Five rivets run right across a two-pole circuit breaker and clamp its four plastic case halves into one block, 54 mm wide. They are set at a bench when everything else is inside.
- Seats: 25.8 mm to each side of the block's middle, at the bottom of round recesses 4.2 mm wide and 1.2 mm deep.
- Bore between the seats: 2.63 mm at the seats, 2.49 mm at its narrowest.
- Other devices sit tight against both sides, so nothing may stand out of the recesses.
- Hold the case shut against the gas pressure of a 10 kA short circuit.
- Setting must not crack the glass-filled plastic.
- Indoor use; the breaker is never opened again.
- 1,000,000 a year.

Setting force is the main concern, because the seats are plastic. A tube needs only its thin rim rolled over, where a solid shank has to be upset. With 2.4 mm outside and 0.4 mm of wall the section is π/4 × (2.4² − 1.6²) = 2.5 mm², against 4.5 mm² for a solid rivet.

The blank is cut from brass C260 tube and flanged at both ends in the breaker. Each rim grows from 2.4 to 3.8 mm across, by more than half, so the brass has to be ductile.

The tube passes the narrowest part of the bore with 0.09 mm to spare. A 3.8 mm flange overlaps the edge of the 2.63 mm hole by almost 0.6 mm all round and leaves 0.2 mm to the recess wall. It is 0.4 mm thick, so it ends 0.8 mm below the side of the block. Between the flanges lie 51.6 mm of case.

The part in build123d (millimetres):

```python
"""Rivet."""

from build123d import *

POLE = 27
RIVET_D = 2.4
RIVET_WALL = 0.4
RIVET_HEAD = 3.8
RIVET_SINK = 1.2


def poly(*points, r=0):
    with BuildSketch() as sketch:
        with BuildLine():
            Polyline(*points, close=True)
        make_face()
        if r:
            fillet(sketch.vertices(), r)
    return sketch.sketch


def revolved(*profile, plane=Plane.XZ):
    with BuildPart() as p:
        revolve(plane * poly(*profile), Axis((0, 0, 0), plane.y_dir))
    return p.part


r, grip = RIVET_D / 2, POLE - RIVET_SINK
half = [(r, grip), (RIVET_HEAD / 2, grip), (RIVET_HEAD / 2, grip + RIVET_WALL), (r - RIVET_WALL, grip + RIVET_WALL)]

result = revolved(*half, *[(x, -z) for x, z in reversed(half)])
```
